Closes the far end of a linear axis and the ends of the two side slots in which its slider runs. Heights are from the base, widths from the centre line.

- Frame end: 100 mm wide, 40 mm high, with M5 threads at ±44 mm, 33.5 mm up.
- Top cover above it: 86 mm wide, lower edge at 48.5 mm, shoulders at 60 mm, crown at 63 mm and flat over 50 mm. It ends 0.5 mm short of the frame.
- Each slot is the gap between 40 and 48.5 mm. Inside it, a block's side stands at ±38.2 mm.
- The slider's arms come to 51 mm from the frame's end at worst.
- It must come off for service with a hand tool.
- Dry indoor use; no load beyond knocks.
- 1,000 a year.

One piece has to cover a stepped outline and also reach into two slots. A flat cut plate does the first only, so I mould it in ABS and paint it.

The plate is 3 mm thick and follows the frame to 40 mm and the top cover above that, so nothing stands out at the sides. Outer corners are rounded by 1 mm. Two 5.5 mm holes meet the frame's M5 threads.

A tongue on each side runs 18 mm into the slot, well short of the slider's arms at 51 mm. Seen from the side, its root is 7.3 mm high in the 8.5 mm gap and leaves 0.6 mm above and below for the cover's position. It is 2.4 mm thick and lies 0.3 mm inside the top cover's side, clear of the block within. The tongues taper by 1° a side so that they leave the mould.

CAD program (build123d, mm):

```python
"""End cover."""

from build123d import *

CLEAR = {3: 3.4, 4: 4.5, 5: 5.5}
LENGTH = 1448
WIDTH = 100
FRAME_Y, FRAME_L, FRAME_H = 174, 1271, 40
FRAME_END = FRAME_Y + FRAME_L
UPPER_PORT = (44, 33.5)
LOWER_PORT, FRAME_DOWEL = (42, 6.5), (44.5, 23)  # holes in the frame's other end, not used for this cover
COVER_W = 86
COVER_FLAT = 50
COVER_TOP, COVER_SHOULDER, COVER_BOTTOM = 63, 60, 48.5
END_COVER_T = LENGTH - FRAME_END
TONGUE_L, TONGUE_T, TONGUE_IN, TONGUE_PLAY = 18, 2.4, 0.3, 0.6
DRAFT = 1
SIDES = (-1, 1)


def both_halves(half):
    return half + [(-x, z) for x, z in reversed(half)]


UPPER_PORTS, LOWER_PORTS, FRAME_DOWELS = ([(s * x, z) for s in SIDES] for x, z in (UPPER_PORT, LOWER_PORT, FRAME_DOWEL))

side, skirt = WIDTH / 2, COVER_W / 2
with BuildPart() as cover:
    with BuildSketch(Plane.XZ) as outline:
        Polygon(*both_halves([(side, 0), (side, FRAME_H), (skirt, FRAME_H), (skirt, COVER_SHOULDER), (COVER_FLAT / 2, COVER_TOP)]), align=None)
        fillet([v for v in outline.vertices() if abs(v.X) > skirt + 1 or abs(v.Y - COVER_SHOULDER) < 0.1], 1)
        with Locations(*UPPER_PORTS):
            Circle(CLEAR[5] / 2, mode=Mode.SUBTRACT)
    extrude(amount=-END_COVER_T)
    with BuildSketch(Plane.XZ):  # tongues that close the ends of the slider's slots
        with Locations(*[(s * (skirt - TONGUE_T / 2 - TONGUE_IN), (FRAME_H + COVER_BOTTOM) / 2) for s in SIDES]):
            Rectangle(TONGUE_T, COVER_BOTTOM - FRAME_H - 2 * TONGUE_PLAY)
    extrude(amount=TONGUE_L, taper=DRAFT)

result = cover.part
```
